Wanted: the end piece that a stator coil is wound over, one design for both ends of the tooth. Datum: the iron's end face, z outward; y from the motor's axis, x across the tooth.

- Tooth: 11 mm wide, shoe at y 43.3, slot floor at y 53.
- Coil: 38 turns of 0.95 mm wire between y 44.4 and 51.95, building up 6.9 mm. A 0.25 mm film lies between coil and part in the slot.
- Two 1 mm pins for the wire ends, at x ±4, y 53.6, pressed in 3 mm. A circuit board's underside is at z 13.3; the pins need 2.5 mm free below it. Only the rear end gets pins.
- Potting fills radii 41.8 to 56.3 mm; stay inside. The next tooth's space begins 15° from the centreline.

The pins are soldered, and the stator is cured at 150 °C. That makes 720,000 a year.

Soldering beside the plastic and a 150 °C cure point to PPS with 40% glass, injection moulded. The mould parts at the face that stands on the iron.

A bridge 3.4 mm high carries the wire over the tooth's end, with 1.2 mm edge radii so the enamel is not bent over a corner. It is hollow underneath, with 1.6 mm walls, to avoid a thick lump that would sink.

Two cheeks hold the turns in. The coil tops out at 3.4 + 6.9 = 10.3 mm, so the cheeks are 10.8 mm high. That is also where the pins must start, 2.5 mm under the board, so the two 3 mm square posts end at the same height. A plain hole of 0.96 mm is too tight for the press fit: the pin stretches the rim by 0.04 / 0.96 = 4%, and this plastic breaks at under 2%, so the posts would split. A plain hole of 0.99 mm would not do either, because moulding scatters it by about 0.02 mm each way: some pins would drop out, and others would still stretch the rim by 3%. So the holes are 1.04 mm, with three ribs along each, 0.2 mm wide and 0.05 mm high, which leave a 0.94 mm circle for the pin. It crushes 0.03 mm of each rib and does not stretch the rim. With the scatter the hole is at least 1.02 mm and the circle at most 0.96 mm, so that holds for every pin.

Skirts 0.8 mm thick reach 2.5 mm into both slots. They locate the part on the tooth and support the film where it leaves the iron.

The model, in OpenSCAD:

```openscad
// Tooth insulator.

$fn = 96;

TOOTH_W = 11;
YOKE_AT = 53;
SLOT_CORNER = 0.5;
SKIRT_T = 0.8;
SKIRT_H = 2.5;
BRIDGE_H = 3.4;
BRIDGE_EDGE = 1.2;
BRIDGE_WALL = 1.6;
CHEEK_T = 1.3;
CHEEK_H = 10.8;
CHEEK_W = [19, 26.6];
LINER_T = 0.25;
COIL_IN = 44.4;
COIL_OUT = YOKE_AT - LINER_T - SKIRT_T;
TERMINALS = [[-4, 53.6], [4, 53.6]];  // pins for each coil's start and finish
TERMINAL_D = 1;
TERMINAL_PLAY = 0.04;
TERMINAL_POST = 3;
TERMINAL_DEPTH = 3;
// along each pin's hole; they hold the pin, and the rim isn't stretched
CRUSH_RIBS = 3;
CRUSH_RIB_W = 0.2;
CRUSH_RIB_H = 0.05;

CORE_CORNER = 0.8;
CORE_DRAFT = 2;
CHEEK_DRAFT = 0.6;

inner = COIL_IN - LINER_T;
outer = COIL_OUT + LINER_T;
side = TOOTH_W / 2 + SKIRT_T;
eps = 0.01;

// The hollow under the insulator's bridge.
module bridge_core() {
    h = BRIDGE_H - BRIDGE_WALL;
    x = (TOOTH_W - BRIDGE_WALL) / 2 - CORE_CORNER;
    hull()
        for (cx = [-x, x], cy = [COIL_IN + CORE_CORNER, COIL_OUT - CORE_CORNER])
            translate([cx, cy, -eps])
                cylinder(h = h + eps,
                         r1 = CORE_CORNER + eps * tan(CORE_DRAFT),
                         r2 = CORE_CORNER - h * tan(CORE_DRAFT));
}

module bridge() {
    difference() {
        translate([0, outer + 0.5, 0])
            rotate([90, 0, 0])
                linear_extrude(outer - inner + 1)
                    hull() {
                        translate([-side, 0])
                            square([2 * side, BRIDGE_H - BRIDGE_EDGE]);
                        for (s = [-1, 1])
                            translate([s * (side - BRIDGE_EDGE), BRIDGE_H - BRIDGE_EDGE])
                                circle(BRIDGE_EDGE);
                    }
        bridge_core();
    }
}

// A block of the cheeks' height whose four sides lean inwards by the draft.
module drafted_block(width, depth) {
    lean = 2 * CHEEK_H * tan(CHEEK_DRAFT);
    linear_extrude(CHEEK_H, scale = [(width - lean) / width, (depth - lean) / depth])
        square([width, depth], center = true);
}

// A terminal's post, with conical corners where it leaves the cheek.
module post(x) {
    translate([x, outer + TERMINAL_POST / 2, 0])
        drafted_block(TERMINAL_POST, TERMINAL_POST);
    difference() {
        translate([x - TERMINAL_POST / 2, outer + CHEEK_T / 2, 0])
            cube([TERMINAL_POST, CHEEK_T / 2, CHEEK_H]);
        for (s = [-1, 1])
            translate([x + s * TERMINAL_POST / 2, outer + CHEEK_T, 0])
                cylinder(h = CHEEK_H + eps, r1 = 0, r2 = (CHEEK_H + eps) * tan(CHEEK_DRAFT));
    }
}

// A pin's hole, with crush ribs rooted in its wall.
module terminal_hole() {
    d = TERMINAL_D + TERMINAL_PLAY;
    translate([0, 0, CHEEK_H - TERMINAL_DEPTH])
        linear_extrude(TERMINAL_DEPTH + eps)
            difference() {
                circle(d = d);
                for (i = [0 : CRUSH_RIBS - 1])
                    rotate(i * 360 / CRUSH_RIBS)
                        translate([d / 2, 0])
                            square([2 * CRUSH_RIB_H, CRUSH_RIB_W], center = true);
            }
}

module cheeks() {
    middle = [inner - CHEEK_T / 2, outer + CHEEK_T / 2];
    difference() {
        union() {
            for (i = [0, 1])
                translate([0, middle[i], 0])
                    drafted_block(CHEEK_W[i], CHEEK_T);
            for (t = TERMINALS)
                post(t[0]);
        }
        for (t = TERMINALS)
            translate(t)
                terminal_hole();
    }
}

module skirt() {
    flank = TOOTH_W / 2;
    reach = CHEEK_W[1] / 2;
    translate([0, 0, -SKIRT_H])
        linear_extrude(SKIRT_H)
            polygon(concat(
                [[flank, inner - 0.4], [side, inner - 0.4], [side, outer],
                 [reach, outer], [reach, YOKE_AT]],
                [for (a = [90 : 3.75 : 180])
                    [flank + SLOT_CORNER + SLOT_CORNER * cos(a),
                     YOKE_AT - SLOT_CORNER + SLOT_CORNER * sin(a)]]
            ));
}

// Stands on the stack's end at z = 0; its skirts reach down into both slots and carry the liners.
module tooth_insulator() {
    bridge();
    cheeks();
    skirt();
    mirror([1, 0, 0]) skirt();
}

tooth_insulator();
```
